At the back of a robot's round base, 430 mm across at 126 mm height, this part closes the gap between two 3 mm side shells. From the floor under the centre, x backward: their edges lie 51.25 mm off the centreline at x 0 and open by 3 degrees; the skin curves in with 86 then 170 mm radius above, 144 below. It carries two charging strips, 66 x 13 x 3 mm, at heights 102 and 121 with screws at y ±22, two rocker switches of 19 x 12.7 mm and an 8 mm socket. The chassis, underside at 30, has M4 threads at x 155, y ±20. A rib on the lid hangs to 221.25 at radius 110.7. A round deck, 300 mm across, lies between heights 193 and 198. Castors swivel at x 138, y ±66 and sweep a radius of 37.3 mm; a sensor looks down at x 182. Docking pushes with 43 N. Yearly need: 1,500.

It has to continue the side shells' curve, so it is moulded in ABS with the same 3 mm wall, drawn backward; a slide forms the holes in its tabs.

Strips, switches and socket need a flat seat, so I sink an 80 x 64 mm recess with its floor at x 204. The strips' faces then lie at least 2.8 mm inside the round skin, where furniture does not rub them.

At the top, a 2 mm rim goes in under the lid's rib and is lifted 2.5 mm to hook behind it. At the bottom, two tabs lie under the chassis and take one screw each. Between about 50 and 130 mm height, 1.6 mm flanges along both seams reach nearly 6 mm behind the side shells and keep the edges in line. The steel in front of them can only leave backward: edges that widened backward by 3 degrees with the seam would hold it by up to 0.2 mm, and the faces of the flanges' roots toward the middle would hold the core by 0.1 mm. So along the flanges these edges and faces narrow backward by 0.5 degrees instead; with the seam kept at 0.5 mm in the skin, just over 0.25 mm of gap is left at its inner end.

The skin curls in across the castors' sweep, so the lower corners are cut away up to 50 mm height. A 14 mm wide window between them lets the sensor see the floor.

The model, in CadQuery:

```python
"""Rear panel."""

import math
import cadquery as cq

WALL = 3
SEAM = 0.5
DRAFT = 1
RIB_DRAFT = 0.55
LEAD_IN = 0.4
CLEAR = {2.5: 2.9, 3: 3.4, 4: 4.5, 5: 5.5, 6: 6.6}  # ISO 273 medium
BASE_R, BASE_WAIST = 215, 126
BASE_SHOULDER, BASE_CROWN, BASE_BELLY = (86, 58), (170, 19.5), (144, 49)
PANEL_HALF, PANEL_DRAFT = 51, 3  # the seams open out from this half width at the centre
EDGE_DRAFT = 0.5  # along the flanges the panel's edges narrow outward, or they would lock in the tool
TAB_W, TAB_T, TAB_WASHER = 18, 3, (12, 1)
PANEL_TABS = [(155, -20), (155, 20)]
HOOK_R = 110
HOOK_T = 2
HOOK_TOP = 223.5
HOOK_LIFT = 2.5
LEDGE_RISE = 0.3
LAP_ZS, LAP_W, LAP_T, LAP_PLAY = (50, 132), 6, 1.6, 0.25  # the panels' flanges behind the side shells
ARCH_Y = 31
ARCH_Z = 50
ARCH_CORNER = 8
DROP_WINDOW = (14, 22, 3)
CAP_TOP = 228
PORT_X, PORT_Z, PORT_W, PORT_H = 204, 124, 80, 64  # recess for contacts, switch and socket
CONTACT_ZS = (102, 121)
CONTACT_SCREW = 22
CONTACT_SCREWS = [(y, z) for z in CONTACT_ZS for y in (-CONTACT_SCREW, CONTACT_SCREW)]
SWITCH_AT, JACK_AT, RELEASE_AT = ((y, 141) for y in (-25, 0, 25))
CHASSIS_R, CHASSIS_Z = 172, 30
DECK_Z = 193
DECK_R = 150
DECK_T = 5
DECK_TOP = DECK_Z + DECK_T
FAR = BASE_R + 5
SIDES = (-1, 1)  # left, right


def polar(r, angle):
    return (r * math.cos(math.radians(angle)), r * math.sin(math.radians(angle)))


def slope(angle):
    return math.tan(math.radians(angle))


def base_skin(depth):
    """(r, z) of the ends and middles of the skin's three arcs, from the belly's foot to the crown's end."""

    def on(centre, radius, angle):
        dr, dz = polar(radius - depth, angle)
        return (centre[0] + dr, centre[1] + dz)

    (shoulder_r, shoulder), (crown_r, crown), (belly_r, belly) = BASE_SHOULDER, BASE_CROWN, BASE_BELLY
    belly_at = (BASE_R - belly_r, BASE_WAIST)
    shoulder_at = (BASE_R - shoulder_r, BASE_WAIST)
    dr, dz = polar(shoulder_r - crown_r, shoulder)
    crown_at = (shoulder_at[0] + dr, shoulder_at[1] + dz)
    return [
        on(belly_at, belly_r, -belly),
        on(belly_at, belly_r, -belly / 2),
        (BASE_R - depth, BASE_WAIST),
        on(shoulder_at, shoulder_r, shoulder / 2),
        on(shoulder_at, shoulder_r, shoulder),
        on(crown_at, crown_r, shoulder + crown / 2),
        on(crown_at, crown_r, shoulder + crown),
    ]


def base_layer(outer, inner=None):
    """The base's skin between two depths under it, or all that lies within the one."""
    p = base_skin(outer)
    profile = (
        cq.Workplane("YZ")
        .moveTo(*p[0])
        .threePointArc(p[1], p[2])
        .threePointArc(p[3], p[4])
        .threePointArc(p[5], p[6])
    )
    if inner is None:
        profile = profile.lineTo(0, p[6][1]).lineTo(0, p[0][1])
    else:
        q = base_skin(inner)[::-1]
        profile = (
            profile.lineTo(*q[0])
            .threePointArc(q[1], q[2])
            .threePointArc(q[3], q[4])
            .threePointArc(q[5], q[6])
        )
    return profile.close().revolve(360, (0, 0), (0, 1))


def seam_y(x):
    return PANEL_HALF + abs(x) * slope(PANEL_DRAFT)


def base_wall(across, z, depth):
    """How far out the base's wall lies, so deep under the skin, at that height and distance from the middle."""
    radius = (BASE_SHOULDER if z > BASE_WAIST else BASE_BELLY)[0]
    return math.sqrt((BASE_R - radius + math.sqrt((radius - depth) ** 2 - (z - BASE_WAIST) ** 2)) ** 2 - across**2)


def flared_bar(at, width, height, length, draft):
    """A bar that runs out along x and widens on all sides."""
    growth = 2 * length * slope(draft)
    return (
        cq.Workplane("YZ", origin=at)
        .rect(width, height)
        .workplane(offset=length)
        .rect(width + growth, height + growth)
        .loft(ruled=True)
    )


def rounded(width, height, radius):
    return cq.Sketch().rect(width, height).vertices().fillet(radius)


def base_sector(outline, tabs, rib):
    """A part of the base's wall, with tabs under the chassis, two ribs round the deck's edge and a rim that hooks into the top cap; tabs and rib are (out, across)."""
    top, under = base_skin(0)[-1], base_skin(WALL)[-1]
    notch = (DECK_R + SEAM, DECK_TOP + HOOK_LIFT + LAP_PLAY)

    sector = cq.Workplane("XY")
    for far, across in tabs:
        tip, edge = far - TAB_WASHER[0] / 2 - 1, math.sqrt(CHASSIS_R**2 - (abs(across) - TAB_W / 2) ** 2)
        high, low = CHASSIS_Z - (edge - tip) * slope(RIB_DRAFT), CHASSIS_Z - TAB_T + 0.1
        sector = sector.union(flared_bar((tip, across, (high + low) / 2), TAB_W, high - low, 50, RIB_DRAFT))
    sector = sector.cut(
        cq.Workplane("XY", origin=(0, 0, CHASSIS_Z)).pushPoints(tabs).circle(CLEAR[4] / 2).extrude(-2 * TAB_T)
    )

    for side in SIDES:
        sector = sector.union(flared_bar((rib[0], side * rib[1], DECK_Z + 15), 1.3, 36, 64, 0.5))
    deck_room = (
        cq.Workplane("YZ")
        .polyline([(0, BASE_WAIST), (notch[0], BASE_WAIST), notch, (0, notch[1] + DECK_R * slope(DRAFT))])
        .close()
        .revolve(360, (0, 0), (0, 1))
    )
    sector = sector.cut(deck_room).intersect(base_layer(WALL / 2)).union(base_layer(0, WALL))

    rim = (
        cq.Workplane("YZ")
        .polyline(
            [
                top,
                (HOOK_R, top[1] + LEDGE_RISE),
                (HOOK_R, HOOK_TOP - LEAD_IN),
                (HOOK_R - LEAD_IN, HOOK_TOP),
                (HOOK_R - HOOK_T, HOOK_TOP),
                (HOOK_R - HOOK_T, under[1] + 2 * LEDGE_RISE),
                under,
            ]
        )
        .close()
        .revolve(360, (0, 0), (0, 1))
    )
    return sector.union(rim).intersect(cq.Workplane("XY").polyline(outline).close().extrude(CAP_TOP))


def seam_strip(start, end, z=0):
    """An upright strip along the seam on the right, from start to end past it."""
    points = [(x, seam_y(x) + past) for x, past in ((0, start), (FAR, start), (FAR, end), (0, end))]
    return cq.Workplane("XY", origin=(0, 0, z)).polyline(points).close().extrude(CAP_TOP)


def seam_bands(start, end, outer, inner, grow=0):
    """The base's skin between two depths along both seams of a panel, from start to end past the seam; the face at its start narrows outward, so that it leaves the tool."""
    lean = slope(EDGE_DRAFT)
    low, high, draft = LAP_ZS[0] - grow, LAP_ZS[1] + grow, BASE_R * slope(PANEL_DRAFT)

    def across(z):
        return PANEL_HALF + start + base_wall(seam_y(BASE_R), z, outer) * (slope(PANEL_DRAFT) + lean)

    edge = [(across(z), z) for z in (low, (low + high) / 2, high)]
    beyond = (
        cq.Workplane(cq.Plane(origin=(0, 0, 0), xDir=(lean, 1, 0), normal=(1, -lean, 0)))
        .moveTo(*edge[0])
        .threePointArc(edge[1], edge[2])  # the seam's line in the skin, within 0.04
        .lineTo(BASE_R, high)
        .lineTo(BASE_R, low)
        .close()
        .extrude(FAR)
    )
    band = seam_strip(start - 1, end).intersect(beyond)
    heights = (
        cq.Workplane("XZ")
        .polyline([(0, low + draft), (FAR, low), (FAR, high), (0, high - draft)])
        .close()
        .extrude(BASE_R, both=True)
    )
    return band.union(band.mirror("XZ")).intersect(heights).intersect(base_layer(outer, inner))


def base_panel():
    face = WALL + LAP_PLAY
    outline = [(x, side * (seam_y(x) + 1)) for x, side in ((0, -1), (FAR, -1), (FAR, 1), (0, 1))]
    above = seam_strip(-SEAM / 2, 2, LAP_ZS[1])  # above the flanges the edges follow the seam
    return (
        seam_bands(-WALL, LAP_W, WALL / 2, face + LAP_T)
        .union(base_sector(outline, PANEL_TABS, (126, 34)))
        .cut(above)
        .cut(above.mirror("XZ"))
        .cut(seam_bands(-SEAM / 2, LAP_W + 1, -0.7, face, 4))  # the steel in front of the flanges
    )


def port_recess(grow):
    return (
        cq.Workplane("YZ", origin=(PORT_X - grow, 0, PORT_Z))
        .placeSketch(rounded(PORT_W + 2 * grow, PORT_H + 2 * grow, 6 + grow))
        .extrude(20, taper=-3)
    )


panel = port_recess(WALL).intersect(base_layer(WALL / 2)).union(base_panel()).cut(port_recess(0))

panel = panel.cut(
    cq.Workplane("YZ", origin=(PORT_X, 0, 0))
    .pushPoints([SWITCH_AT, RELEASE_AT])
    .rect(19.2, 12.9)  # KCD1 rocker cut-out
    .pushPoints([JACK_AT])
    .circle(4.1)  # M8 panel socket 5.5 x 2.1
    .pushPoints(CONTACT_SCREWS)
    .circle(CLEAR[3] / 2)
    .extrude(-WALL)
)

arch = (PANEL_HALF, ARCH_Z, ARCH_CORNER)
openings = [(0, DROP_WINDOW)] + [(side * (ARCH_Y + PANEL_HALF / 2), arch) for side in SIDES]
for y, (width, height, corner) in openings:
    at = (base_wall(0, ARCH_Z, 0), y, ARCH_Z - height / 2)
    panel = panel.cut(
        cq.Workplane(cq.Plane(origin=at, xDir=(0, -1, 0), normal=(-1, 0, 0)))
        .placeSketch(rounded(width, height, corner))
        .extrude(PANEL_HALF, taper=-DRAFT)
    )

result = panel
```
